- The core of a rubber-tyred wheel that drives an inspection rig along a live conductor.
- Datum: the wheel's middle, on its axis.
- Shaft: 8 mm, with a flat 3 mm off the axis, 8 mm long, centred 34 mm to one side.
- Fork: its cheeks stand 78 mm apart, centred on the wheel. Nothing else locates the wheel along the shaft while it is fitted.
- Tyre: conductive rubber, glued on with conductive glue, 60 mm wide. Its groove goes down to 21.7 mm radius, where at least 5 mm of rubber must remain.
- The hub must conduct between tyre and shaft.
- Torque: 1.5 N m, 3 N m at peak.
- 200 a year, used in rain.

The groove limits the diameter: 21.7 mm less 5 mm of rubber allows a radius of 16.7 mm. I take a 30 mm core, which leaves 6.7 mm. Over the tyre's 60 mm width the glue has 5,650 mm². At 3 N m it sees 200 N, or 0.04 MPa.

The shaft's flat lies 34 mm out, beyond the tyre, so the hub runs on past it as a 22 mm neck at each end. An M4 set screw goes through the neck onto the flat, within a key's reach, with 7 mm of thread. The necks bring the length to 77 mm. That leaves 0.5 mm to each cheek, so the fork itself centres the wheel during fitting.

It is turned from 6061 bar from both ends and reamed to 8.02 mm, with a lead-in at each end for the shaft. The surface stays bare, since an anodised skin would insulate the tyre from the shaft.

The part in CadQuery (millimetres):

```python
"""Wheel hub."""

import cadquery as cq

LEAD_IN = 0.5
WHEEL_W = 60
WHEEL_HUB_D = 30
FORK_GAP = 78


def both_sides(half):
    """An outline from its half at +y."""
    return [*half, *[(x, -y) for x, y in reversed(half)]]


def turned(profile):
    """Revolves corners (radius, z) about Z."""
    return cq.Workplane("XZ").polyline(profile).close().revolve(360, (0, 0, 0), (0, 1, 0))


HUB_SCREW_Z = 34


def wheel_hub_profile():
    w, end = WHEEL_W / 2, FORK_GAP / 2 - 0.5
    return both_sides([(4.01, end - LEAD_IN), (4.01 + LEAD_IN, end), (11, end), (11, w), (WHEEL_HUB_D / 2, w)])


screw_hole = cq.Workplane("YZ", origin=(0, 0, HUB_SCREW_Z)).circle(4 / 2).extrude(12)
hub = turned(wheel_hub_profile()).cut(screw_hole)

result = hub
```
